Meat juice drips from a sealing bar onto the rod that lifts it, and must not run down into the cylinder below. The rod is 12.7 mm thick and rises about 9 mm out of a fixed neck in use. Taking the neck's top as datum, the neck is 18.2 mm across there and widens slightly downward; at rest the bar's contact strap is 9.1 mm above. Air from the cylinder must escape freely up through the neck while the chamber is pumped out. The part is washed with detergent and sits near a bar that gets warm. Two are used in each of 2,000 machines a year.

A seal on the rod would stop the juice but also the air, so a hood that travels with the rod suits better. Its skirt hangs outside the neck with at least 1.1 mm of gap all round, which lets air out while drips fall outside.

The skirt ends 10 mm below the neck's top at rest. With the rod 9 mm up it still overlaps by 1 mm. The hood's top is 7.6 mm above the neck, 1.5 mm short of the strap, and slopes outward to shed liquid.

It is moulded in silicone, which takes warmth and detergent. A 4 mm thick crown with a 12.2 mm bore stretches over the 12.7 mm rod and holds by its own grip; nothing has to be cut in the rod. The skirt is 1.5 mm thick and 24 mm across. It opens slightly toward the rim, so it leaves the core easily.

The model, in FreeCAD:

```python
"""Drip hood. Grips the rod and sheds what drips from the bar outside the cylinder's neck, at any stroke.
Drawn upright, at rest; z = 0 lies 44 mm below the neck's top."""

import FreeCAD as App
import Part
from FreeCAD import Vector

HEIGHT = 340
BOTTOM = 15  # the feet's height
TOP = BOTTOM + HEIGHT
DECK_T = 3.04
DECK = TOP + DECK_T
TUB_H = 110
FLOOR = DECK - TUB_H
UNDER = FLOOR - DECK_T
LID_Z = DECK + 5.5
SINK = 1.7
BAR_H = 38.1
STROKE = 8
HOLDER_BACK = 3.5
PAD_H = 12
FOIL = 0.2
LINER = 0.5
STRAP_T = 1.21
BAR_Z = LID_Z - SINK - HOLDER_BACK - PAD_H - STROKE - 2 * FOIL - LINER - BAR_H
NECK_H = 44
ROD_D = 12.7
ROD_TOP = BAR_Z - STRAP_T - UNDER
HOOD_D, HOOD_WALL, HOOD_TOP, HOOD_END = 24, 1.5, ROD_TOP - 1.5, NECK_H - STROKE - 2


def turned(*profile):
    """The half section of a turned piece, from (radius, z) points."""
    points = [Vector(x, 0, z) for x, z in profile]
    return Part.Face(Part.makePolygon(points + points[:1]))


r, grip, under = HOOD_D / 2, ROD_D / 2 - 0.25, HOOD_TOP - 4
hood = turned(
    (grip, under),
    (r - HOOD_WALL - 0.3, under),
    (r - HOOD_WALL, HOOD_END),
    (r, HOOD_END),
    (r - 0.3, HOOD_TOP - 2.5),
    (grip + 1.5, HOOD_TOP),
    (grip, HOOD_TOP),
).revolve(Vector(0, 0, 0), Vector(0, 0, 1), 360)

result = hood
Part.show(result)
```
